- Job: stands out of a CubeSat's rail foot, is pressed in by the dispenser, and on release comes out and moves a switch by a cross pin.
- Datum: the rail's end, depths counted into the rail, mm.
- Rail: bore 4.0 to depth 8, 3.8 to depth 16, then 2.6 up to the cross pin's slot at 19.
- Cross pin: 4 diameter, tapped M2 right across; its axis lies at depth 21 when the plunger is out. The slot stops it after 2.6 of travel.
- Out, the tip stands 2.5 beyond the rail. Pressed in, it must not hold the dispenser off the rail.
- Spring: 3.5 outside, 2.8 inside, seated at depth 16, 12 long with the plunger out; 1.8 N out, 2.5 N in.
- Vacuum, so no oil. It must be screwed in from the rail's end.
- 8 a year.

Everything here lies on one axis, so the plunger is turned from 303 bar in one piece, 25.2 long.

The body is 3.92 in the 4.0 bore; the 0.08 leaves room for a dry film, which replaces oil. It is 6.5 long. With the tip 2.5 out, 4.0 of it stays in the bore, and fully in it ends at 6.6, short of the step at 8.

A 2.5 stem passes through the spring and is guided again in the 2.6 hole. The spring pushes on the step between body and stem.

The stem's shoulder lies 21.5 from the tip and seats on the cross pin, which puts the tip 2.5 out. Behind a 1 mm relief the M2 thread ends 0.3 short of the pin's far side. Full travel takes the tip 0.1 inside the rail, so the dispenser bears on the rail. The thread is locked with epoxy once the shoulder is seated: a quarter turn back in the launch's shaking would use up that 0.1.

A slot in the tip, 1 wide and 0.8 deep, takes the screwdriver.

The model, in CadQuery:

```python
"""Plunger."""

import cadquery as cq

LEAD_IN = 0.3  # chamfer of the tip and of the thread's end
PLUNGER_OUT = 2.5  # beyond the rail's end
PLUNGER_BORE = 4
PLUNGER_PLAY = 0.08  # with room for its dry film
PLUNGER_BODY_L = 6.5
PLUNGER_STEM_D = 2.5
PLUNGER_THREAD_L = 3.7
THREAD_RELIEF = (1.5, 1)  # diameter, width
DRIVER_SLOT = (1, 0.8)  # width, depth
STRIKER_D = 4
STRIKER_Z = 21
PLUNGER_SHOULDER = STRIKER_Z - STRIKER_D / 2 + PLUNGER_OUT  # above its tip
PLUNGER_LEAD_IN = 0.2


def lathe(profile):
    """Revolves a list of (diameter, z) about the z axis."""
    points = [(0, profile[0][1]), *[(d / 2, z) for d, z in profile], (0, profile[-1][1])]
    return cq.Workplane("XZ").polyline(points).close().revolve(360, (0, 0, 0), (0, 1, 0))


def plunger_profile():
    """(diameter, z) from the tip to the end of the M2 thread."""
    (neck, gap), end = THREAD_RELIEF, PLUNGER_SHOULDER + PLUNGER_THREAD_L
    body = PLUNGER_BORE - PLUNGER_PLAY
    return [(body - 2 * LEAD_IN, 0), (body, LEAD_IN), (body, PLUNGER_BODY_L - PLUNGER_LEAD_IN), (body - 2 * PLUNGER_LEAD_IN, PLUNGER_BODY_L),
            (PLUNGER_STEM_D, PLUNGER_BODY_L), (PLUNGER_STEM_D, PLUNGER_SHOULDER), (neck, PLUNGER_SHOULDER), (neck, PLUNGER_SHOULDER + gap),
            (2, PLUNGER_SHOULDER + gap), (2, end - LEAD_IN), (2 - 2 * LEAD_IN, end)]


plunger = lathe(plunger_profile()).cut(
    cq.Workplane("XY").box(PLUNGER_BORE, *DRIVER_SLOT, centered=(True, True, False))
)

result = plunger
```
